- Keeps rain and dust out along one end of a sheet-steel lid on a mower's battery box.
- Datum: the knee where the lid's level top turns down by 30 degrees, on its outer surface.
- The lid is 1.52 mm thick. Its outer surface is flush with the edge of a flat end plate, 0.5 mm beside the lid's end. The part may sit only on that plate's inner face.
- It runs from a cross gasket 46 mm ahead of the knee, down the slope to the lid's rear corner, 141.5 mm behind and 82 mm below. It ends at the tub's rear wall, 92 mm below.
- The lid is screwed down and comes off for service; the part stays.
- Two per mower, 800 a year.

The gap is small and uneven, so the seal must give easily: I use soft foam, 4 × 4 mm in section.

It is cut to the lid's profile from flat sheet, with both bends in it. A straight strip would have to be kinked or joined at the knee and the rear corner, which is where water would enter.

The foam's free edge stands 1.25 mm above the lid's underside. Screwing down the lid squeezes it by 1.25 / 4 = 31%, enough to follow a wavy sheet. At the rear corner the foam is rounded to 6 mm but the lid's inside to only 2 mm, so the foam stands just 0.82 mm proud there and is squeezed by 0.82 / 4 = 21%: less, but still in contact.

Self-adhesive backing holds it to the end plate. Nothing supports the foam from below, so the adhesive takes the squeeze in shear. That is acceptable for so soft a section, but the plate must be clean when it is fitted.

A steel-rule die cuts it in one stroke, at little tool cost for 800 a year. The backing must face the end plate, so the lid's two ends need opposite hands: the same die cuts 400 with the backing up and 400 with the sheet turned over.

CAD program (build123d, mm):

```python
"""Lid seal. Foam that the lid squeezes by 31% on its straight runs, along an end plate from the tub's rear wall to the cross gasket.

x runs to the mower's rear and y up; the datum knee is at x = 485, y = 630. The face at z = 4 is glued at the mower's left end, that at z = 0 at its right.
"""

import math
from build123d import *

def tand(angle):
    return math.tan(math.radians(angle))


Z = Vector(0, 0, 1)
GA16 = 1.52
SHEET_R = 2
BOX_Y = (405, 625)
BOX_Z = (375, 630)
ROOF_Y = (318, 485)
ROOF_SLOPE = 30
LID_REAR = BOX_Y[1] + GA16
EAVE_Z = BOX_Z[1] - (LID_REAR - ROOF_Y[1]) * tand(ROOF_SLOPE)
BOX_FLANGE = 34
BOX_REAR_Z = 538
SEAL, SEAL_SQUEEZE = 4, 1.25


def outline(corners, plane=Plane.XY):
    """A polygon of (u, v) or (u, v, corner radius)."""
    with BuildSketch(plane) as sketch:
        Polygon(*[c[:2] for c in corners], align=None)
        for r in {c[2] for c in corners if len(c) > 2 and c[2]}:
            spots = [c[:2] for c in corners if c[2:] == (r,)]
            fillet([v for v in sketch.vertices() if any(math.dist((v.X, v.Y), spot) < 1e-4 for spot in spots)], r)
    return sketch.sketch


def strip(path, t, r, plane):
    """Section of a bent sheet that lies to the left of the path, with inside radius r."""
    path = [Vector(p) for p in path]
    ways = [(b - a).normalized() for a, b in zip(path, path[1:])]
    near, far = [], []
    for point, before, after in zip(path, ways[:1] + ways, ways + ways[-1:]):
        turn = before.cross(after).Z
        other = point + Z.cross(before + after) * (t / (1 + before.dot(after)))
        radii = (0, 0) if abs(turn) < 1e-9 else (r + t, r) if turn > 0 else (r, r + t)
        near.append((point.X, point.Y, radii[0]))
        far.append((other.X, other.Y, radii[1]))
    return outline(near + far[::-1], plane)


inset = GA16 - SEAL_SQUEEZE
top, rear = BOX_Z[1] - inset, LID_REAR - inset
path = [(rear, BOX_REAR_Z), (rear, EAVE_Z - inset * tand(45 - ROOF_SLOPE / 2)), (ROOF_Y[1] - inset * tand(ROOF_SLOPE / 2), top), (BOX_Y[0] + BOX_FLANGE, top)]
with BuildPart() as part:
    extrude(strip(path, SEAL, SHEET_R, Plane.XY), SEAL, dir=Z)

result = part.part
```
